Closes the top of a 3.45 N m servo, hangs it in a frame and holds its shafts' upper ends. Datum: middle of the seam with the 40x20.5 mm case; x toward the lead, z up; mm.

- Output, x 10: bearing 10x2.5 from z 9.8, O-ring 5.8x0.8 above it on a 5.99 shaft, horn from z 13.9. Load 330 N.
- Brass bushes 4x2 at x -1 (340 N) and x -10.1, from z 9.6.
- Gears: 17.6 across at x 10 to z 7.2; 15.1 at x -1 to z 9.4; 15.3 at x -10.1 to z 2.9, then 10.6 to z 6.3 and 4.7 to z 9.4.
- Lug on the output wheel: radii 5.4 to 7.6, 16° wide, top z 9.5. Stop it at 95° each way from +x.
- Thread-forming screws 1.6 from below at ±17.25, ±7.5, tips z 5.1.
- Deck rim 37.5x18 to z 1.2, 0.6 seal cord round it.
- Frame screws: M4, 48.5x10.

Splashes. 200,000 a year.

Seats, bosses, stops and ears in one piece, at this volume, mean injection moulding. PBT-GF30 is stiff enough to hold the shafts. Walls are about 1.2 mm with 0.6° of draft, and the mould is fed at the end of an ear. The stop posts are 4 mm tall and with straight sides would drag on the mould's core, so they thicken toward the roof by the same 0.6°, which is 0.04 mm a side, and their core holes narrow by as much. Inside the cover, the bearing and bush bosses and the webs slope likewise; the ear ribs thin upward. The raised ring round the shaft, on the roof, keeps a straight side up to 1.6 mm tall: the outer mould half shapes it, and the plastic shrinks away from that.

The bearing seat is 0.03 mm under size, with the O-ring's groove directly above it. Webs 0.9 mm thick tie the bush bosses to each other and to the walls.

Stall torque puts 3.45 / 0.0065 = 530 N on a stop. Each post is therefore up to 6 mm thick, less where the 15.1 mm gear passes, and runs from the bearing boss into a side wall. It starts at z 7.5, so the lug overlaps it by 2 mm. Over those 2 mm the draft brings the post's face 0.02 mm forward, so the face is set back by that much and meets the lug's top edge at 95°. A 1.8 mm core hole keeps it from being a solid lump.

The screws find 1.35 mm blind pilots, so no water enters there. The rim has a groove 0.46 deep, which squeezes the cord 23%. The ears are 1.9 mm thick, with 4.4 mm holes and a rib up to the end wall.

The model, in build123d:

```python
"""Top cover."""

from build123d import *

UP = (Align.CENTER, Align.CENTER, Align.MIN)
DRAFT, INSIDE_ROUND, ROOT_ROUND = 0.6, 0.5, 0.3  # of the walls: their slope, their corners in plan, their foot
LEAD_IN = 0.3
SLIP = 0.05
LENGTH, WIDTH, HEIGHT, CORNER = 40, 20.5, 40.5, 1.5
COVER_Z = 26.6  # the seam, where the model has z 0; names that end in _Z are heights above the case's floor
SCREW_X, SCREW_Y = 17.25, 7.5
SCREW_PLACES = [(i * SCREW_X, j * SCREW_Y) for i in (-1, 1) for j in (-1, 1)]
SCREW_HOLE, SCREW_PILOT, PILOT_DEPTHS = 1.7, 1.35, (5.8, 8)  # pilots at the motor end and the cable end
REBATE_L, REBATE_W, REBATE_R = 37.6, 18.1, 1.1  # takes the deck's rim
SPIGOT_L, SPIGOT_W = REBATE_L - 2 * SLIP, REBATE_W - 2 * SLIP
GASKET_GROOVE_W = 0.75
GASKET_GROOVE_H = 0.46
PINION_3, OUTPUT_WHEEL = (0.5, 10, 0.4), (0.5, 34, -0.4)
OUTPUT_X = 10
CENTRE_X = OUTPUT_X - PINION_3[0] * (PINION_3[1] + OUTPUT_WHEEL[1]) / 2
PIN_SPACING = 9.1  # between the two bushes
END_X = CENTRE_X - PIN_SPACING  # the bush farther from the output
PLASTIC_PRESS = 0.03
BUSH_D, BUSH_H, BUSH_Z = 4, 2, 36.2
OUTPUT_Z = 28.1
OUTPUT_WHEEL_H = 4
SKIRT_H = 1.7
WHEEL_TOP = SKIRT_H + OUTPUT_WHEEL_H
BEARING_D = 10
BEARING_H = 2.5
UPPER_BEARING_Z = 36.4
STOP_TRAVEL = 190
LUG_FROM = 5.4
LUG_ANGLE = 16
SEAL_GROOVE_D = 7.3
SEAL_GROOVE_H = 0.95
SEAL_LEAD_IN = 0.2
WALL = 1.2
ROOF_H, ROOF_W, ROOF_FROM, ROOF_TO = 12.7, 19, -16, 14.1
FACET_FOOT_X, FACET_END_H = -18.4, 10.1  # steep facet at the motor end, gentle one at the cable end
LEDGE_LOW_H, LEDGE_DROP, LEDGE_KNEE_X, EDGE_ROUND = 8, 0.3, 3.5, 0.2
BOSS_D, BOSS_ROUND, BOSS_BLEND, SHAFT_HOLE = 14.2, 0.55, 0.6, 6.2
LABEL_FROM, LABEL_TO, LABEL_W, LABEL_R, LABEL_DEPTH = -15.2, -4.3, 17.4, 0.3, 0.1
DIMPLE_AT, DIMPLE_D, DIMPLE_DEPTH, DIMPLE_PIP_D, DIMPLE_PIP_H = (-5.8, 0.8), 2.9, 0.35, 0.8, 0.25
EAR_SPAN, EAR_T = 54.5, 1.9
MOUNT_X, MOUNT_Y, MOUNT_D, MOUNT_SLOT = 48.5, 10, 4.4, 2.6  # the mounting pattern of standard servos
RIB_TIP_X, RIB_ROOT_X, RIB_H, RIB_T = 25.7, 19.8, 2.5, 1.3
ROOM_L, ROOM_W, SCREW_BOSS_D, BUSH_BOSS_D, BEARING_BOSS_D, WEB_T, WEB_Z = 37.5, 18, 4, 6.4, 12.4, 0.9, 36.8
WHEEL_ROOM_D, WHEEL_ROOM_H = ROOM_W + SLIP, 7.5  # round the output wheel
STOP_T, STOP_CLEAR_D = 6, 15.7  # the two stop posts, 105 MPa at the stall torque: their thickness, and the room that they leave the third wheel
STOP_CORE_D, STOP_CORE_AT = 1.8, (8.2, 2.8)  # cores each post out: along its face from the output's axis, and behind it
STOP_SET_BACK = 0.02  # of each post's face at its lower end; the draft makes it up by the lug's top
DECK_Z = 25
DECK_T = 1.4
DECK_RIM_H = 1.4
DECK_TOP = DECK_T + DECK_RIM_H


def turned(profile):
    """A solid of revolution about z from (diameter, height) corners."""
    with BuildPart() as blank:
        with BuildSketch(Plane.XZ):
            with BuildLine():
                Polyline([(d / 2, z) for d, z in profile], close=True)
            make_face()
        revolve(axis=Axis.Z)
    return blank.part


def ledge_height(x):
    """Of the ramp that runs up each side of the top cover from the motor end."""
    return LEDGE_LOW_H + (ROOF_H - LEDGE_DROP - LEDGE_LOW_H) * (x + LENGTH / 2) / (LEDGE_KNEE_X + LENGTH / 2)


LEDGE_LINE = [(-LENGTH / 2, LEDGE_LOW_H), (LEDGE_KNEE_X, ROOF_H - LEDGE_DROP), (ROOF_TO, ROOF_H - LEDGE_DROP), (LENGTH / 2, FACET_END_H - LEDGE_DROP)]
FACET_RUN = (ROOF_FROM - FACET_FOOT_X) / (ROOF_H - ledge_height(FACET_FOOT_X))
ROOF_LINE = [(FACET_FOOT_X - FACET_RUN, ledge_height(FACET_FOOT_X) - 1), (ROOF_FROM, ROOF_H), (ROOF_TO, ROOF_H), (LENGTH / 2, FACET_END_H)]


def tier(plan, line, sunk=(0, 0), edge=0):
    """A drafted block on a plan, cut off on top along a line of (x, height), which may be moved along and down."""
    with BuildPart() as block:
        extrude(plan, HEIGHT - COVER_Z)
        draft(block.faces().sort_by(Axis.Z)[1:-1], Plane.XY, DRAFT)
        with BuildSketch(Plane.XZ):
            with BuildLine():
                Polyline([(x + sunk[0], z - sunk[1]) for x, z in [(line[0][0], -1), *line, (line[-1][0], -1)]], close=True)
            make_face()
        extrude(amount=WIDTH, both=True, mode=Mode.INTERSECT)
        if edge:
            fillet([e for e in block.edges() if e.bounding_box().min.Z > 1], edge)
    return block.part


def case_plan(width):
    with BuildSketch() as plan:
        RectangleRounded(LENGTH, width, CORNER)
    return plan.sketch


def top_cover_skin():
    """The top cover's outside, as a solid."""
    skirt, roof = tier(case_plan(WIDTH), LEDGE_LINE, edge=EDGE_ROUND), tier(case_plan(ROOF_W), ROOF_LINE, edge=EDGE_ROUND)
    with BuildPart() as skin:
        add([skirt, roof])
        with BuildSketch(Plane.XY.offset(FACET_END_H)):
            with Locations((OUTPUT_X, 0)):
                Circle(BOSS_D / 2)
        extrude(amount=HEIGHT - COVER_Z - FACET_END_H)
        fillet(skin.edges().group_by(Axis.Z)[-1], BOSS_ROUND)
        fillet([e for e in skin.edges() if e.geom_type in (GeomType.CIRCLE, GeomType.ELLIPSE) and e.length > 3 and FACET_END_H < (e @ 0.5).Z < ROOF_H + 0.01], BOSS_BLEND)
        with BuildSketch():
            RectangleRounded(EAR_SPAN, WIDTH, CORNER)
        extrude(amount=EAR_T, taper=DRAFT)
        with BuildSketch():
            with GridLocations(MOUNT_X, MOUNT_Y, 2, 2):
                Circle(MOUNT_D / 2)
            with GridLocations(EAR_SPAN, MOUNT_Y, 2, 2):
                Rectangle(EAR_SPAN - MOUNT_X, MOUNT_SLOT)
        extrude(amount=EAR_T, mode=Mode.SUBTRACT)
        with BuildSketch(mode=Mode.PRIVATE) as rib:
            Rectangle(EAR_SPAN, RIB_T)
        add(tier(rib.sketch, [(-RIB_TIP_X, EAR_T), (-RIB_ROOT_X, EAR_T + RIB_H), (RIB_ROOT_X, EAR_T + RIB_H), (RIB_TIP_X, EAR_T)]))
        with BuildSketch(Plane.XY.offset(ROOF_H)):
            with Locations(((LABEL_FROM + LABEL_TO) / 2, 0)):
                RectangleRounded(LABEL_TO - LABEL_FROM, LABEL_W, LABEL_R)
        extrude(amount=-LABEL_DEPTH, mode=Mode.SUBTRACT)
        with Locations((*DIMPLE_AT, ROOF_H - LABEL_DEPTH - DIMPLE_DEPTH)):
            Cone(DIMPLE_PIP_D, DIMPLE_D / 2, DIMPLE_DEPTH, align=UP, mode=Mode.SUBTRACT)
            Cone(DIMPLE_PIP_D / 2, DIMPLE_PIP_D / 4, DIMPLE_PIP_H, align=UP)
    return skin.part


def plan_between_bosses(length, width, boss_d):
    """A rectangle that goes round a boss in each corner."""
    with BuildSketch() as plan:
        Rectangle(length, width)
        with GridLocations(2 * SCREW_X + boss_d, 2 * SCREW_Y + boss_d, 2, 2):
            RectangleRounded(2 * boss_d, 2 * boss_d, boss_d / 2, mode=Mode.SUBTRACT)
        fillet([v for v in plan.vertices() if abs(v.X) > length / 2 - 0.01 or abs(v.Y) > width / 2 - 0.01], INSIDE_ROUND)
    return plan.sketch


def gasket_groove_outline():
    with BuildSketch() as outline:
        RectangleRounded(SPIGOT_L + 2 * GASKET_GROOVE_W, SPIGOT_W + 2 * GASKET_GROOVE_W, REBATE_R + GASKET_GROOVE_W)
    return outline.sketch


def stop_posts():
    """Each post runs from the bearing's boss to a side wall, with one face on the radius where the lug meets it, and thickens toward the roof."""
    lower_end = Plane.XY.offset(OUTPUT_Z + WHEEL_TOP + LEAD_IN - COVER_Z)
    face = Location((OUTPUT_X, 0), (STOP_TRAVEL + LUG_ANGLE) / 2)
    with BuildPart() as posts:
        with BuildSketch(lower_end):
            with Locations(face):
                with Locations((LUG_FROM, STOP_SET_BACK)):
                    Rectangle(WIDTH / 2, STOP_T, align=(Align.MIN, Align.MIN))
        extrude(amount=ROOF_H, taper=-DRAFT)
        with BuildSketch(lower_end):
            with Locations(face):
                with Locations(STOP_CORE_AT):
                    Circle(STOP_CORE_D / 2)
        extrude(amount=ROOF_H, taper=DRAFT, mode=Mode.SUBTRACT)
        mirror(about=Plane.XZ)
        with BuildSketch(lower_end):
            with Locations((CENTRE_X, 0)):
                Circle(STOP_CLEAR_D / 2)
        extrude(amount=ROOF_H, taper=DRAFT, mode=Mode.SUBTRACT)
    return posts.part


def top_cover_room():
    # all that is hollow in the top cover
    rim, seat, bush = DECK_Z + DECK_TOP - COVER_Z, UPPER_BEARING_Z - COVER_Z, BUSH_Z - COVER_Z
    low = tier(plan_between_bosses(ROOM_L, ROOM_W, SCREW_BOSS_D), LEDGE_LINE, (0, WALL), ROOT_ROUND)
    high = tier(plan_between_bosses(ROOM_L, ROOF_W - 2 * WALL, SCREW_BOSS_D), ROOF_LINE, (WALL / 4, WALL), ROOT_ROUND)
    with BuildPart() as room:
        add([low, high])
        with BuildSketch():
            with Locations((OUTPUT_X, 0)):
                Circle(WHEEL_ROOM_D / 2)
        extrude(amount=WHEEL_ROOM_H, taper=DRAFT)
        # bosses, posts and webs hang from the roof and thicken toward it
        with BuildSketch(Plane.XY.offset(seat)):
            with Locations((OUTPUT_X, 0)):
                Circle(BEARING_BOSS_D / 2)
        extrude(amount=ROOF_H, taper=-DRAFT, mode=Mode.SUBTRACT)
        add(stop_posts(), mode=Mode.SUBTRACT)
        with BuildSketch(Plane.XY.offset(bush + SLIP)):
            with Locations((CENTRE_X, 0), (END_X, 0)):
                Circle(BUSH_BOSS_D / 2)
        extrude(amount=ROOF_H, taper=-DRAFT, mode=Mode.SUBTRACT)
        with BuildSketch(Plane.XY.offset(WEB_Z - COVER_Z)):
            Rectangle(OUTPUT_X - END_X, WEB_T)
        extrude(amount=ROOF_H, taper=-DRAFT, mode=Mode.SUBTRACT)
        with BuildSketch(Plane.XY.offset(WEB_Z - COVER_Z)):
            with Locations((CENTRE_X, 0), (END_X, 0)):
                Rectangle(WEB_T, ROOM_W)
        extrude(amount=ROOF_H, taper=-DRAFT, mode=Mode.SUBTRACT)
        with BuildSketch():
            RectangleRounded(REBATE_L, REBATE_W, REBATE_R)
        extrude(amount=rim)
        extrude(gasket_groove_outline(), GASKET_GROOVE_H)
        for x, depth in zip((-SCREW_X, SCREW_X), PILOT_DEPTHS):
            with BuildSketch(Plane.XY.offset(rim)):
                with Locations((x, -SCREW_Y), (x, SCREW_Y)):
                    Circle(SCREW_PILOT / 2)
            extrude(amount=depth, taper=DRAFT)
        with Locations([(x, y, rim) for x, y in SCREW_PLACES]):
            Cone(SCREW_HOLE / 2, SCREW_PILOT / 2 - SLIP, LEAD_IN, align=UP)
        for x in (CENTRE_X, END_X):
            with Locations((x, 0, 0)):
                add(turned([(0, bush), (BUSH_D + 2 * LEAD_IN, bush), (BUSH_D - PLASTIC_PRESS, bush + LEAD_IN), (BUSH_D - PLASTIC_PRESS, bush + BUSH_H), (0, bush + BUSH_H)]))
        outside, shoulder = BEARING_D - PLASTIC_PRESS, seat + BEARING_H
        with Locations((OUTPUT_X, 0, 0)):
            add(turned([(0, seat), (outside + 2 * LEAD_IN, seat), (outside, seat + LEAD_IN), (outside, shoulder),
                        (SEAL_GROOVE_D + 2 * SEAL_LEAD_IN, shoulder), (SEAL_GROOVE_D, shoulder + SEAL_LEAD_IN),
                        (SEAL_GROOVE_D, shoulder + SEAL_GROOVE_H), (SHAFT_HOLE, shoulder + SEAL_GROOVE_H), (SHAFT_HOLE, HEIGHT - COVER_Z), (0, HEIGHT - COVER_Z)]))
    return room.part


with BuildPart() as cover:
    add(top_cover_skin())
    add(top_cover_room(), mode=Mode.SUBTRACT)

result = cover.part
```
